In a toy's gearbox this part closes the lower gears and carries the output gear.

Datum: gearbox axis; height 0 on the four pillars it rests on.
- Pillars: radius 25 mm, at 30, 150, 210 and 330°. Those at 30 and 210° have 1.9 mm dowels.
- The housing presses down over the pillars at height 1.5. Its inside radius is 29.1, with two ribs 1.5 wide reaching in to radius 27.7 at -110 and -70°.
- First axle: 1.5 mm, radius 9.95, -45°; steady it. Its gear ends at -0.6 and may rise 0.3.
- Pinions 6.2 mm across pass at radius 14.07, 0° (up to 1.7) and radius 9.95, 45° (up to 4).
- Screw bosses, 5 mm, pass at radius 25, ±90°.
- The output gear turns on the axis: bore 3.15, underside at 1.8.
- Worst side load on that pivot: 16.5 N.
- 50,000 a year.

One ABS moulding can be plate, bearing and pivot together. The housing's ribs fix the plate at 1.5 mm thick. At 57.8 mm across it clears the housing by 0.2 mm all round, and two notches in its rim let the housing's ribs clock it.

The output gear turns on a moulded pin, 3 mm across and 4 mm high, on a 5 mm boss that lifts it to its height. If the 16.5 N acts right under the pin's chamfer, 3.6 mm up, the root sees 16.5 × 3.6 / 2.65 = 22 MPa. ABS bears that, so I save a steel pin.

A boss 0.3 mm proud on the underside stops the first gear, and a 1.65 mm hole through it steadies the axle. The holes for the passing pinions are 7.4 mm. Axle and dowel holes widen below, where the pins enter blind. A 0.4 mm flat on the rim takes the gate, so its stub can't rub on the housing.

The part in CadQuery (millimetres):

```python
"""Gear bridge. Heights count from the housing's lower rim; the brief's height 0, on the pillars, is BRIDGE_Z."""

import math
import cadquery as cq

PLAY = 0.1
LEAD = 0.4  # lead-in chamfer
BOSS_D = 4.8
MODULE = 0.5
PINION_TEETH = 10
WHEEL_TEETH = 30
PINION_TIP_D = 6.16
CENTRES = MODULE * (PINION_TEETH + WHEEL_TEETH) / 2 - 0.05  # under load the gears part by the play of their bores
AXLES = [(r * math.cos(math.radians(a)), r * math.sin(math.radians(a))) for r, a in ((CENTRES, -45), (CENTRES * math.sqrt(2), 0), (CENTRES, 45))]
AXLE_BORE = 1.65
AXLE_BOSS_D = 3.5
THRUST_H = 0.3
GEAR_H = 6.4
GEAR_STEP = 2.3
END_FLOAT = 0.3
FLOOR_Z = 5.4
PLATE_T = 1.5
BRIDGE_Z = 14.2
BRIDGE_D = 57.8
GUIDE_ANGLES = (-110, -70)
GUIDE_R = 27.8
GUIDE_W = 1.2
GATE_FLAT = 0.4  # the plates are gated on a flat of their rims
GEAR_ZS = [FLOOR_Z + PLATE_T + THRUST_H + k * GEAR_STEP for k in range(3)]
OUTPUT_Z = BRIDGE_Z + PLATE_T + THRUST_H
DRUM_SCREW_Y, PILLAR_R, PILLAR_ANGLES, DOWEL_D = 25, 25, (30, 150, 210, 330), 1.9  # two of the pillars have a dowel for the bridge
PIVOT_D = 3


def round_post(d0, d1, z0, z1, places=((0, 0),)):
    """A round boss or hole, d0 across at z0 and d1 at z1."""
    post = cq.Solid.makeCone(d0 / 2, d1 / 2, abs(z1 - z0), cq.Vector(0, 0, z0), cq.Vector(0, 0, math.copysign(1, z1 - z0)))
    return cq.Workplane("XY").pushPoints(places).eachpoint(lambda place: post.moved(place))


def pillar_places():
    return [(PILLAR_R * math.cos(math.radians(a)), PILLAR_R * math.sin(math.radians(a))) for a in PILLAR_ANGLES]


def gear_plate(d, z, notch_w):
    """A plate of the gearbox, with its notches for the housing's guide ribs and the flat for its gate."""
    gate = cq.Workplane("XY", origin=(GATE_FLAT - 1.5 * d, 0, z)).box(d, d, PLATE_T, centered=(False, True, False))
    plate = round_post(d, d - 0.1, z, z + PLATE_T).cut(gate)
    more = 2 * PLATE_T * math.tan(math.radians(12))
    notch = (
        cq.Workplane("XY", origin=(GUIDE_R + 1.7, 0, z))
        .rect(4, notch_w)
        .workplane(offset=PLATE_T)
        .rect(4 + more, notch_w + more)
        .loft(ruled=True)
    )
    for a in GUIDE_ANGLES:
        plate = plate.cut(notch.rotate((0, 0, 0), (0, 0, 1), a))
    return plate


top = BRIDGE_Z + PLATE_T
dowels = pillar_places()[::2]
gear_top = GEAR_ZS[0] + GEAR_H + END_FLOAT

bridge = (
    gear_plate(BRIDGE_D, BRIDGE_Z, GUIDE_W + 0.7)
    .union(round_post(5, 4.8, top, OUTPUT_Z))
    .union(round_post(PIVOT_D, PIVOT_D - 0.1, OUTPUT_Z, OUTPUT_Z + 4))
    .faces(">Z")
    .edges()
    .chamfer(LEAD)
)

# a boss that keeps the first gear down
bridge = bridge.union(round_post(AXLE_BOSS_D, AXLE_BOSS_D - 0.1, BRIDGE_Z, gear_top, AXLES[:1]))
bridge = bridge.cut(round_post(AXLE_BORE + 0.6, AXLE_BORE, gear_top, BRIDGE_Z, AXLES[:1]))

bridge = (
    bridge.copyWorkplane(cq.Workplane("XY", origin=(0, 0, top)))
    .pushPoints(AXLES[:1])
    .hole(AXLE_BORE)
    .copyWorkplane(cq.Workplane("XY", origin=(0, 0, top)))
    .pushPoints(dowels)
    .hole(DOWEL_D + PLAY)
    .copyWorkplane(cq.Workplane("XY", origin=(0, 0, top)))
    .pushPoints([(0, -DRUM_SCREW_Y), (0, DRUM_SCREW_Y)])
    .cskHole(BOSS_D + 0.45, BOSS_D + 0.45 + 2 * LEAD, 90)
)
bridge = bridge.cut(round_post(DOWEL_D + PLAY + 0.5, DOWEL_D + PLAY, BRIDGE_Z, BRIDGE_Z + 0.25, dowels))
bridge = bridge.cut(round_post(PINION_TIP_D + 1.2, PINION_TIP_D + 1.3, BRIDGE_Z, top, AXLES[1:]))

result = bridge
```
